Needed: the wheel of a braked trolley caster, 100,000 a year. Positions are from the wheel's centre.

- The axle sits 50 mm above the floor, and the caster's height may vary by 2 mm.
- Turns on a fixed, greased steel tube of 12.7 mm diameter. Flat steel faces 38.7 mm apart keep it in place sideways.
- The pedal's rails leave 34 mm of width at the tread.
- Load 2,260 N, pushed by hand on trips under 100 m, often parked loaded overnight.
- Rolling drag should stay under 3.7 % of the load, or the swivel starts to lift.
- A smooth steel brake shoe 23 mm wide presses on the tread.
- Light-coloured, mopped floors: no marks, no rust.
- The factory's moulding machines fill walls up to about 4 mm.
- Low cost matters more than quiet running.

Natural PA6 leaves no dark marks, does not rust and can run on the tube itself, so one moulding does without tyre or bearings. The bore is 13 mm, with 0.3 mm of play. With the hub 38 mm long its pressure is 2,260 / (12.7 x 38) = 4.7 MPa, which suits short trips by hand. At a friction of 0.15 the bore adds about 1.9 % drag.

The wheel is 100 mm across and 32 mm wide. A thick solid web can't be moulded here, so the web is 4 mm and ribs 2.5 mm thick and 13 mm high back it on one side. Twelve run from hub to rim. Short ones between them bring the count under the rim to 48, one every 6.5 mm of tread. The tread is crowned by only 0.2 mm, so that the load spreads across its width.

Rim, hub and ribs have 1° of draft. Parked for long at full load, the wheel may take a slight flat.

The part in CadQuery (millimetres):

```python
"""Wheel."""

import math
import cadquery as cq

wheel_d, wheel_w, tread_crown, tread_edge = 100, 32, 0.2, 2
rim_t, hub_d, hub_l, wheel_fillet, wheel_edge, wheel_draft = 3.5, 19.5, 38, 1, 0.5, 1
web_t = 4
rib_count, rib_t, rib_h = 12, 2.5, 13
prop_count, prop_l = 48, 14  # short ribs prop the rim, so that one always stands over the floor
bore_d = 13  # runs greased on the sleeve

tread_r, rim_r, hub_r, side, end, web = wheel_d / 2, wheel_d / 2 - rim_t, hub_d / 2, wheel_w / 2, hub_l / 2, web_t / 2
draft = math.sin(math.radians(wheel_draft))

half = [
    (tread_r - tread_crown, side),
    (rim_r, side),
    (rim_r - draft * (side - web), web),
    (hub_r + draft * (end - web), web),
    (hub_r, end),
    (bore_d / 2, end),
]
outline = (
    cq.Workplane("XY")
    .polyline(half + [(x, -y) for x, y in reversed(half)])
    .threePointArc((tread_r, 0), (tread_r - tread_crown, side))
    .close()
)
section = (
    cq.Sketch()
    .face(outline.val())
    # the corners at the web and the hub's ends
    .vertices(cq.selectors.BoxSelector((bore_d / 2 + 1, -end - 1, -1), (rim_r - 0.1, end + 1, 1)))
    .fillet(wheel_fillet)
    .reset()
    .vertices(">X")
    .fillet(tread_edge)
    .reset()
    .vertices(cq.selectors.BoxSelector((rim_r - 0.1, -end, -1), (rim_r + 0.1, end, 1)))
    .fillet(wheel_edge)
    .reset()
)
wheel = cq.Workplane("XZ").placeSketch(section).revolve(360, (0, 0, 0), (0, 1, 0))

# the ribs' roots are drawn sharp
ribs = (
    cq.Workplane("XY")
    .workplane(offset=web, invert=True)
    .polarArray((hub_r + rim_r) / 2, 0, 360, rib_count)
    .rect(rim_r - hub_r + 2, rib_t)
)
for i in range(1, prop_count // rib_count):  # the long ribs take the place of every fourth prop
    ribs = ribs.polarArray(rim_r - prop_l / 2, i * 360 / prop_count, 360, rib_count).rect(prop_l + 2, rib_t)
ribs = ribs.extrude(rib_h, taper=wheel_draft)

result = wheel.union(ribs)
```
